Front link of a welding robot: it rolls about its length and carries the wrist with its two motors. Datum: centre of the rear joint face; x forward, y to the right, z up.
- Joint: steel flange, 148 across; eight M8 on 132, two 8 mm dowels on 104.
- Bend axis across at x 786; wrist y −46 to 64, swinging ±130°.
- Bend reducer: spigot 70, face y −59, twelve M3 on 82. Far bearing carrier: spigot 44, face y 72, four M3 on 53.
- Motor plates, M4 (x, z): at y −59 (381/475, 40/74); at y 72 (381, 54/82), (303, 51/61). Motors point inward, centred at (x, z): from y −59, one 60 square and 105 long at (426, 57); from y 72, one 40 square and 141 long with its gearbox at (342, 70). Belts run outboard to the bend axis.
- Through the joint: one 36 mm cable, two of 5 and two of 4.5.
- A fixed bar passes 161 above the roll axis over the first 420.
- Peak bending 550 N m; low weight matters; spatter.
- 150 a year; our mills can't stand it on end.

Weight and a hollow, forked shape point to cast aluminium, and 150 a year suits sand moulds. A356 is cast on its side, with cores for the bore, the fork and the belt pockets.

The rear is a round neck. Where it is about 100 mm outside and 76 inside, the full 550 N m gives 550,000 / 65,400 = 8.4 MPa, so stiffness and castable walls set the thickness. Further on, a 56 mm tunnel dips 12° to lead the cable under the motors.

Each prong is a box open to the outside, with 7 mm walls round a pocket 31 or 32 mm deep. The belts run in there, out of the spatter, behind covers held by seven M4 screws each. The fork opens 245 mm behind the bend axis to let the wrist swing.

Both wrist seats are machined from the sides. A spigot at the joint would need the part on end, so two dowels locate it on a ground face instead.

The part in CadQuery (millimetres):

```python
"""Forearm. The origin lies on the roll axis, 259 behind the joint face, and x points backward: the brief's x is -259 - x here.
y and z are as in the brief; the near side is -y, the far side +y."""

import math
import cadquery as cq

X, Y, Z = cq.Vector(1, 0, 0), cq.Vector(0, 1, 0), cq.Vector(0, 0, 1)
METRIC = {3: (0.5, 3.4), 4: (0.7, 4.5), 8: (1.25, 9)}  # pitch, clearance hole
WASHER_T = 0.8  # ISO 7089, M4
LEAD_IN = 0.5
ZERO_D, ZERO_DEPTH = 6, 5  # a reamed hole on each side of a joint; a two-pin gauge enters both at the axis' zero


def spot(point, way):
    """A plane at point whose z runs along way."""
    return cq.Plane(point, Y if abs(way.x) > 0.99 else X - way * way.x, way)


def polar(radius, angle):
    return radius * math.cos(math.radians(angle)), radius * math.sin(math.radians(angle))


def ring(centre, way, pcd, count, start=None):
    """Points on a bolt circle."""
    start = 180 / count if start is None else start
    plane = spot(centre, way)
    return [plane.toWorldCoords(polar(pcd / 2, start + 360 * k / count)) for k in range(count)]


FOREARM = 1045
CARTRIDGE_X = -246
ROLL_FLANGE_T = 12
ROLL_FLANGE_X = CARTRIDGE_X - 1 - ROLL_FLANGE_T
BELL_PINS = ring(X * ROLL_FLANGE_X, X, 104, 2, 0)  # they locate the forearm, as the mill can't stand it up to cut a spigot
BELL = [(ROLL_FLANGE_X, 90), (-272, 90, 30), (-335, 69, 200), (-395, 50, 120), (-455, 48, 80), (-530, 54)]  # x, radius, blend
BELL_ROOM = [(-240, 30), (-285, 30), (-292, 48, 6), (-340, 48, 30), (-395, 38, 60), (-450, 30, 40), (-540, 30)]
TUNNEL_D, TUNNEL_X, TUNNEL_DIP = 56, -520, 12
PRONG = [(-1104, 0, 60), (-1075, -56, 16), (-1015, -52, 60), (-930, -19, 300), (-824, 1, 600), (-650, 12, 120), (-612, 0, 60), (-571, -35, 80), (-527, -56, 25),
         (-494, -46, 14), (-492, -8, 40), (-520, 43, 150), (-585, 114, 16), (-841, 84, 600), (-1018, 52, 100), (-1078, 53, 16)]
FAR_PRONG = [(-1094, 0, 45), (-1073, -45, 16), (-1015, -42, 60), (-930, -19, 300), (-824, 1, 600), (-650, 15, 120), (-612, 13, 60), (-580, 6, 80), (-535, -2, 25),
             (-503, 2, 10), (-503, 22, 20), (-522, 45, 100), (-585, 112, 16), (-841, 84, 600), (-1018, 46, 100), (-1073, 45, 16)]
PRONGS = {-1: PRONG, 1: FAR_PRONG}
HUMP, HUMP_HALF = [(-600, 20, 10), (-470, 20, 10), (-492, 98, 25), (-600, 108, 10)], 55
NEAR, FAR = (-52, -59, -90), (66, 72, 104)  # each prong's inner face, pocket floor and outer face
FORK_X = -800
PRONG_WALL = 7
POCKET_R = 5.5
COVER_T = 6
COVER_BOSS = 6
COVER_SCREWS = {-1: [(-1073, 44), (-1068, -47), (-832, 76), (-765, 13), (-588, 103), (-618, 12), (-505, -41)],
                1: [(-1066, 36), (-1066, -36), (-832, 76), (-765, 13), (-588, 102), (-636, 22), (-513, 11)]}
WINDOWS = [(-786, -744, 20, 80), (-724, -646, 25, 89), (-634, -572, 42, 93)]  # x0, x1, z0, z1
LEAD_ROOM, LEAD_ROOM_HALF = [(-660, 28, 8), (-556, 28, 8), (-546, 38, 8), (-487, 38, 6), (-501, 90, 18), (-660, 90, 8)], 43  # for the wrist motors' leads
BEND = cq.Vector(-FOREARM, 0, 0)
MOTOR_PLATE_T = 5
WAVE_FLANGE = 90
WAVE_SPIGOT = 70
WAVE_T = 10
TRUNNION_D = 44
TRUNNION_T = 4

# Like screws: where the heads bear, the way they face, thread, length, and what they pass before the thread.
BELL_BOLTS = (ring(X * (ROLL_FLANGE_X - 16), -X, 132, 8), -X, 8, 25, 16)
COVER_BOLTS = {s: ([cq.Vector(x, y + s * COVER_T, z) for x, z in COVER_SCREWS[s]], Y * s, 4, 14, COVER_T) for s, y in ((-1, NEAR[2]), (1, FAR[2]))}
PLATE_GRIP = MOTOR_PLATE_T + WASHER_T
PLATE_5_BOLTS = ([cq.Vector(x, NEAR[1] - PLATE_GRIP, z) for x in (-734, -640) for z in (40, 74)], -Y, 4, 12, PLATE_GRIP)
PLATE_6_BOLTS = ([cq.Vector(x, FAR[1] + PLATE_GRIP, z) for x, z in ((-640, 54), (-640, 82), (-562, 51), (-562, 61))], Y, 4, 12, PLATE_GRIP)
WAVE_BOLTS = (ring(BEND + Y * (NEAR[1] - WAVE_T), -Y, 82, 12), -Y, 3, 16, WAVE_T)
TRUNNION_BOLTS = (ring(BEND + Y * (FAR[1] + TRUNNION_T), Y, 53, 4), Y, 3, 10, TRUNNION_T)
ROLL_ZERO = cq.Vector(0, *polar(1, 22.5))
ZERO_HOLES = [(X * (ROLL_FLANGE_X - 6) + ROLL_ZERO * BELL[0][1], ROLL_ZERO), (BEND + cq.Vector(0, FAR[1] + 12, -44), -Z)]


def outline(workplane, points):
    """A closed wire through corners (u, v) or (u, v, radius)."""
    ends = []
    for a, b, c in zip(points[-1:] + points[:-1], points, points[1:] + points[:1]):
        p, r = cq.Vector(*b[:2]), b[2] if len(b) > 2 else 0
        u, v = (cq.Vector(*a[:2]) - p).normalized(), (cq.Vector(*c[:2]) - p).normalized()
        half = u.getAngle(v) / 2
        r = r if half < math.pi / 2 - 1e-4 else 0
        ends.append((p + u * (r / math.tan(half)), p + (u + v).normalized() * (r / math.sin(half) - r) if r else None, p + v * (r / math.tan(half))))
    workplane = workplane.moveTo(ends[0][0].x, ends[0][0].y)
    for (_, middle, end), (following, _, _) in zip(ends, ends[1:] + ends[:1]):
        if middle is not None:
            workplane = workplane.threePointArc((middle.x, middle.y), (end.x, end.y))
        if (following - end).Length > 1e-6:
            workplane = workplane.lineTo(following.x, following.y)
    return workplane.close()


def inset(points, by):
    """The corners moved to the left of their run, which is inward if they run anticlockwise."""
    moved = []
    for a, b, c in zip(points[-1:] + points[:-1], points, points[1:] + points[:1]):
        u, v = (cq.Vector(*b[:2]) - cq.Vector(*a[:2])).normalized(), (cq.Vector(*c[:2]) - cq.Vector(*b[:2])).normalized()
        p = cq.Vector(*b[:2]) + Z.cross(u + v) * (by / (1 + u.dot(v)))
        moved.append((p.x, p.y, max(b[2] - by * math.copysign(1, u.cross(v).z), 1)) if len(b) > 2 else (p.x, p.y))
    return moved


def oblong(u0, u1, v0, v1, r):
    return [(u, v, r) for u, v in ((u0, v0), (u1, v0), (u1, v1), (u0, v1))]


def side_plane(y):
    """For outlines in x and z; it faces the near side."""
    return cq.Workplane("XZ", origin=(0, y, 0))


def lofted(sections):
    """Outlines (corners, y) joined by ruled faces."""
    return cq.Workplane(obj=cq.Solid.makeLoft([outline(side_plane(y), corners).val() for corners, y in sections], True))


def revolved(points):
    """Corners (x, radius, blend) turned about the roll axis."""
    profile = [(points[0][0], 0), *points, (points[-1][0], 0)]
    return outline(cq.Workplane("XY"), profile).revolve(360, (0, 0, 0), (1, 0, 0))


def rods(points, way, d, length):
    """Round bars from each point along way."""
    plane = spot(points[0], way)
    return cq.Workplane(plane).pushPoints([plane.toLocalCoords(p).toTuple() for p in points]).circle(d / 2).extrude(length)


def holes(points, way, d, depth):
    """What holes take out of a face that looks along way."""
    return rods(points, -way, d, depth)


def seat(point, way, d, depth):
    """A bored seat with its lead-in, in a face that looks along way, which is Y or -Y."""
    r = d / 2
    profile = [(0, -depth * way.y), (r, -depth * way.y), (r, -LEAD_IN * way.y), (r + LEAD_IN, 0), (0, 0)]
    return cq.Workplane("XY", origin=point.toTuple()).polyline(profile).close().revolve(360, (0, 0, 0), (0, 1, 0))


def tapped_holes(part, bolts, through=0):
    """The threads that the screws run into, at the major diameter; under a blind one the tap drill runs two pitches on.
    through: the thickness of a wall that they pass right through."""
    points, way, m, length, grip = bolts
    pitch = METRIC[m][0]
    mouths = [p - way * grip for p in points]
    if through:
        return part.cut(holes(mouths, way, m, through))
    depth = length - grip + math.ceil(2 * pitch)
    return part.cut(holes(mouths, way, m, depth)).cut(holes(mouths, way, m - pitch, depth + 2 * pitch))


def forearm_skin():
    sections = [(PRONG, NEAR[2]), (PRONG, 0), (PRONG, 22), (FAR_PRONG, FAR[0] - 8), (FAR_PRONG, FAR[2])]
    prongs = lofted([(inset(corners, (abs(y) - FAR[2]) * math.tan(math.radians(1.1))), y) for corners, y in sections])
    hump = lofted([(inset(HUMP, abs(y) * math.tan(math.radians(4))), y) for y in (-HUMP_HALF, 0, HUMP_HALF)])
    return revolved(BELL).union(prongs).union(hump)


def forearm_hollows():
    dip = cq.Vector(-math.cos(math.radians(TUNNEL_DIP)), 0, -math.sin(math.radians(TUNNEL_DIP)))
    fork = [(-1115, NEAR[0]), (FORK_X, NEAR[0], 40), (FORK_X, FAR[0], 40), (-1115, FAR[0])]
    rooms = (
        revolved(BELL_ROOM)
        .union(rods([cq.Vector(TUNNEL_X, 0, 0)], dip, TUNNEL_D, 190))
        .union(rods([cq.Vector(TUNNEL_X + 15, 0, 8)], cq.Vector(-0.8, 0, 0.6), 24, 105))  # the wrist motors' cables
        .union(outline(cq.Workplane("XY", origin=(0, 0, -70)), fork).extrude(170))
        .union(outline(side_plane(LEAD_ROOM_HALF), LEAD_ROOM).extrude(2 * LEAD_ROOM_HALF))
    )
    for window in WINDOWS:
        rooms = rooms.union(outline(side_plane(FAR[2] + 5), oblong(*window, 6)).extrude(FAR[2] - NEAR[2] + 10))
    for p in BELL_BOLTS[0]:  # scallops for the screws
        out = cq.Vector(0, p.y, p.z).normalized()
        scallop = [(-10, -10, 9.5), (30, -12), (30, 12), (-10, 10, 9.5)]
        rooms = rooms.union(outline(cq.Workplane(cq.Plane(p, out, -X)), scallop).extrude(110))
    return rooms


def belt_pocket(side, floor, face):
    """The pocket in each prong, round the bosses of the cover's screws."""
    area = cq.Face.makeFromWires(outline(side_plane(floor), inset(PRONGS[side], PRONG_WALL)).val())
    bosses = [cq.Face.makeFromWires(w) for w in side_plane(floor).pushPoints(COVER_SCREWS[side]).circle(COVER_BOSS).vals()]
    rim = max(area.cut(*bosses).Faces(), key=lambda f: f.Area()).outerWire()
    return side_plane(floor).add(rim).toPending().offset2D(-POCKET_R).offset2D(POCKET_R).extrude(floor - face)


forearm = forearm_skin().cut(forearm_hollows())
forearm = forearm.cut(holes(BELL_PINS, X, 8, 11))
bell_points, bell_way, bell_m, _, bell_grip = BELL_BOLTS
forearm = forearm.cut(holes(bell_points, bell_way, METRIC[bell_m][1], bell_grip))
for side, (_, floor, face) in ((-1, NEAR), (1, FAR)):
    forearm = forearm.cut(belt_pocket(side, floor, face))
    forearm = tapped_holes(forearm, COVER_BOLTS[side])
forearm = (
    forearm.cut(rods([BEND + Y * NEAR[1]], -Y, WAVE_FLANGE + 1, NEAR[1] - NEAR[2]))
    .cut(seat(BEND + Y * NEAR[1], -Y, WAVE_SPIGOT, 10))
    .cut(seat(BEND + Y * FAR[1], Y, TRUNNION_D, 10))
)
forearm = tapped_holes(forearm, WAVE_BOLTS, through=NEAR[0] - NEAR[1])
forearm = tapped_holes(forearm, TRUNNION_BOLTS, through=FAR[1] - FAR[0])
forearm = tapped_holes(forearm, PLATE_5_BOLTS)
forearm = tapped_holes(forearm, PLATE_6_BOLTS)
for mouth, way in ZERO_HOLES:  # for the mastering gauge
    forearm = forearm.cut(holes([mouth + way * 2], way, ZERO_D, ZERO_DEPTH + 2))

result = forearm
```
